This part joins two swivel castors to the base plate of an indoor carrier vehicle. Datum: the plate's top, midway between the castors; "out" is toward the vehicle's end.

- Castors: at 170 each side, seats 70 up, plates 95 x 65 with M8 holes 74 x 45. Swing radius 68, trail 30.
- A 30 mm square upright stands above each castor. One castor may bear 1,230 N.
- Base plate: full width from 72 inboard; at 79 out only two strips, 80 to 98 each side.
- Tape sensor's plate: vertical face 79 out, M4 threads 104 each side, 17 up. No steel below 35 up within 80 of the middle.
- Bumper plate, 300 long: on that face, 37.5 to 42.5 up.
- At the rear, a connector needs two M4 threads on top, 44 inboard, at 24 and 108 to one side; a fuse stand's foot rests 56 inboard.

Shell inside width: 486. 240 a year, dry indoors.

Two castors, a sensor and a bumper all want faces at different heights, and one folded sheet gives them all. I make an inverted channel from 4 mm S235, laser-cut, folded and tapped, 470 long.

The web's underside is 70 above the base plate, so castor and upright clamp the web between them and the load goes on up the upright. The wheel trails by 30, though, so 1,230 N also brings a moment of 37 N m. With the wheel turned toward a leg, the web takes half of it on each side: over the castor plate's 95 that makes 18,450 / (95 x 4² / 6) = 73 N/mm², and S235 yields at 235. The legs stand 150 apart inside, which leaves 7 around the swinging castors. The inner leg lands on the full-width plate, the outer one on the two strips.

The outer leg's face is 79 out and carries the sensor plate in two M4 threads. A notch 160 wide and 35 high keeps steel away from the sensing points, and the leg above it backs the bumper plate.

Castor holes are 9 mm. The connector's two threads are in every piece, though only the rear one uses them, so there is one part to stock. The web also has a 200 x 60 window.

The model, in build123d:

```python
"""Castor bridge. An inverted channel over two castors; its outer leg (-y) carries a tape sensor."""

from build123d import *

BAR_X = 170
BASE_T = 5
CLEARANCE = 25
FLOOR = CLEARANCE + BASE_T
CASTOR_X = BAR_X
CASTOR_Y = 300
BRIDGE_T, BRIDGE_L, BRIDGE_INSIDE, BRIDGE_BEND, BRIDGE_WINDOW, BRIDGE_WINDOW_OUT = 4, 470, 150, 5, (200, 60), 28
CASTOR_H = 100
CASTOR_PITCH = (74, 45)
BRIDGE_TOP = CASTOR_H + BRIDGE_T
SHEET_T = 2
SENSOR_PLATE_Z = 47
SENSOR_FIX = 208
SENSOR_NOTCH = 160
SENSOR_NOTCH_UP = 35
PILLAR_L = 110
PLATE_TOP = FLOOR + PILLAR_L + SHEET_T
HARNESS_PITCH = 84
HARNESS_PLACES = [Location((120, -275, PLATE_TOP), (0, 0, -90)), Location((-66, 256, BRIDGE_TOP))]
CLEAR = {3: 3.4, 4: 4.5, 5: 5.5, 6: 6.6, 8: 9, 10: 11}
SIDES = (1, -1)


def grid(pitch, centre=(0, 0)):
    return [(centre[0] + i * pitch[0] / 2, centre[1] + j * pitch[1] / 2) for i in SIDES for j in SIDES]


def folded(corners, t, radius):
    """The edge of a folded sheet: its middle line runs through the corners, with that inside radius."""
    with BuildSketch() as edge:
        with BuildLine():
            FilletPolyline(corners, radius=radius + t / 2)
        trace(line_width=t)
    return edge.sketch


HARNESS_SPOTS = [[tuple((place * Pos(s * HARNESS_PITCH / 2, 0)).position)[:2] for s in SIDES] for place in HARNESS_PLACES]

y, top = (BRIDGE_INSIDE + BRIDGE_T) / 2, BRIDGE_TOP - FLOOR - BRIDGE_T / 2
with BuildPart() as bridge:
    extrude(Plane.YZ * folded([(-y, 0), (-y, top), (y, top), (y, 0)], BRIDGE_T, BRIDGE_BEND), BRIDGE_L / 2, both=True)
    with BuildSketch():
        with Locations((0, -BRIDGE_WINDOW_OUT)):
            RectangleRounded(*BRIDGE_WINDOW, 20)
        with Locations(*[(-spot[0], CASTOR_Y - spot[1]) for spot in HARNESS_SPOTS[1]]):
            Circle(4 / 2)  # used on the rear bridge only
        with Locations(*[spot for s in SIDES for spot in grid(CASTOR_PITCH, (s * CASTOR_X, 0))]):
            Circle(CLEAR[8] / 2)
    extrude(amount=BRIDGE_TOP, mode=Mode.SUBTRACT)
    with BuildSketch(Plane.XZ):
        RectangleRounded(SENSOR_NOTCH, 2 * SENSOR_NOTCH_UP, 10)
        with Locations(*[(s * SENSOR_FIX / 2, SENSOR_PLATE_Z - FLOOR) for s in SIDES]):
            Circle(4 / 2)
    extrude(amount=BRIDGE_INSIDE, mode=Mode.SUBTRACT)

result = bridge.part
```
